A robot's cable harness passes the shoulder on its way to the upper arm, and must be held well out from the column so that the arm's hub can't catch it.

What it joins:
- An upright pad on the column, 74 mm wide and 30 mm high with round ends, with two M8 threads side by side at half its height, 44 mm apart. Their middle is the datum.
- A cable clamp with a base of 100 × 24 mm and two M6 through screws 84 mm apart, with nuts beneath. The clamp's middle is 152 mm out from the pad, its base is level and 26 mm above the threads, and its screws lie in line outward.

The harness may pull or press on the clamp with 150 N as the arm moves. The place is indoors and visible. Make 600 a year.

The clamp needs a level shelf and the column offers an upright pad, so one bend joins them. I cut the blank from 6 mm S235 by laser, bend it, tumble it and powder-coat it.

The shelf is 80 mm wide and reaches 208 mm out, 6 mm past the clamp's end. At the bend 150 N on a 146 mm lever makes 21.9 N m, or 46 MPa in the 80 × 6 section. It stays firm without a gusset.

Its top lies 26 mm above the screws, as the clamp asks. The foot goes on 20 mm below them, so that it bears on the pad on both sides of the screws.

The two 9 mm foot holes end only 9.5 mm from the start of the bend. Cut in the flat they would be pulled oval, so they are drilled after bending. The 6.6 mm clamp holes stand 110 and 194 mm out.

The model, in FreeCAD:

```python
"""Shoulder bracket. A shelf that holds the harness clear of the upper arm's hub.
It is drawn lying on its foot: the origin is the datum, on the pad's face; x points up and z out from the pad"""

import math
import FreeCAD as App
import Part
from FreeCAD import Vector

X, Y, Z = Vector(1, 0, 0), Vector(0, 1, 0), Vector(0, 0, 1)

CLEAR = {3: 3.4, 4: 4.5, 5: 5.5, 6: 6.6, 8: 9, 10: 11, 12: 13.5, 16: 17.5, 24: 26}
CLAMP_SCREWS = [(-42, 0), (42, 0)]
BRACKET_SCREWS = [(-22, 0), (22, 0)]

BRACKET_SIZE, BRACKET_CLAMP, BRACKET_SHEET, BRACKET_HEEL = (80, 26, 208), 152, 6, -20  # wide, the shelf over the screws, long

t, (wide, shelf, long) = BRACKET_SHEET, BRACKET_SIZE


def spot(x, z):
    """A point of the profile, on the bracket's near side."""
    return Vector(x, -wide / 2, z)


def bend(radius):
    """The middle of a quarter arc about the centre of the sheet's bend."""
    reach = radius * math.sqrt(0.5)
    return spot(shelf - 2 * t + reach, 2 * t - reach)


profile = Part.Wire([
    Part.LineSegment(spot(BRACKET_HEEL, 0), spot(shelf - 2 * t, 0)).toShape(),
    Part.Arc(spot(shelf - 2 * t, 0), bend(2 * t), spot(shelf, 2 * t)).toShape(),
    Part.LineSegment(spot(shelf, 2 * t), spot(shelf, long)).toShape(),
    Part.LineSegment(spot(shelf, long), spot(shelf - t, long)).toShape(),
    Part.LineSegment(spot(shelf - t, long), spot(shelf - t, 2 * t)).toShape(),
    Part.Arc(spot(shelf - t, 2 * t), bend(t), spot(shelf - 2 * t, t)).toShape(),
    Part.LineSegment(spot(shelf - 2 * t, t), spot(BRACKET_HEEL, t)).toShape(),
    Part.LineSegment(spot(BRACKET_HEEL, t), spot(BRACKET_HEEL, 0)).toShape(),
])
part = Part.Face(profile).extrude(Y * wide)

foot = [Part.makeCylinder(CLEAR[8] / 2, t + 2, Vector(0, y, -1), Z) for y, _ in BRACKET_SCREWS]
clamp = [Part.makeCylinder(CLEAR[6] / 2, t + 2, Vector(shelf - t - 1, 0, BRACKET_CLAMP + z), X) for z, _ in CLAMP_SCREWS]

result = part.cut(foot + clamp)
Part.show(result)
```
